Under a robot's base, a cable opening must be closed from below. The same part presses a rubber block that seals round the cables.

Datum: midway between the two front screws; distances run rearward and to each side.
- M4 threads in the base at (0, ±82), (44, ±82), (90, ±82) and (90, ±28) mm
- The opening is 122 mm wide and ends 80 mm behind the datum; there is no support under its front edge
- The rubber block, 142 mm wide and 25 mm deep, is centred on the front screw line. It must be squeezed by 1.5 mm, which takes about 300 N
- A 1 mm gasket, 0.8 mm when squeezed, lies between
- The milled face reaches from 19 mm in front to 103 mm behind, and 95 mm to each side
- From that face to the plate the robot stands on is 11 mm, screw heads included
- IP67; 200 a year

Stiffness along the front edge decides this plate. The block pushes there over a span of 164 mm between two screws, and where the cover bows, the rubber loses its squeeze.

Taking a 32 mm strip under 300 N, 5 mm of steel bows about 0.25 mm. At 3 mm it would bow about 1.1 mm, most of the 1.5 mm wanted. Thicker does not fit well: gasket 0.8, plate 5 and M4 heads 4 mm use 9.8 of the 11 mm.

So it is a flat 116 × 184 mm plate in S235, laser-cut and zinc plated. Its 9 mm corners drop into the milled recess with 3 mm to spare all round. Eight 4.5 mm holes match the base's threads.

The model, in CadQuery:

```python
"""Floor cover, z up, its underside on z = 0. The brief's datum lies at x = -184, y = 0, and rearward is -x."""

import cadquery as cq

CLEAR = {3: 3.4, 4: 4.5, 5: 5.5, 6: 6.6, 8: 9, 10: 11, 12: 13.5, 16: 18.5}


def both(spots):
    """Each spot and its twin on the other side of the first coordinate's zero."""
    return [(side * u, v) for u, v in spots for side in (-1, 1)]


FLOOR_T = 5
FLOOR_X = (-284, -168)
FLOOR_HALF = 92
FLOOR_HOLES = [(x, y) for y, x in both([(82, -274), (82, -228), (82, -184), (28, -274)])]

result = (
    cq.Workplane("XY")
    .moveTo(sum(FLOOR_X) / 2, 0)
    .rect(FLOOR_X[1] - FLOOR_X[0], 2 * FLOOR_HALF)
    .extrude(FLOOR_T)
    .edges("|Z")
    .fillet(9)
    .faces(">Z")
    .workplane(origin=(0, 0, FLOOR_T))
    .pushPoints(FLOOR_HOLES)
    .hole(CLEAR[4])
)
```
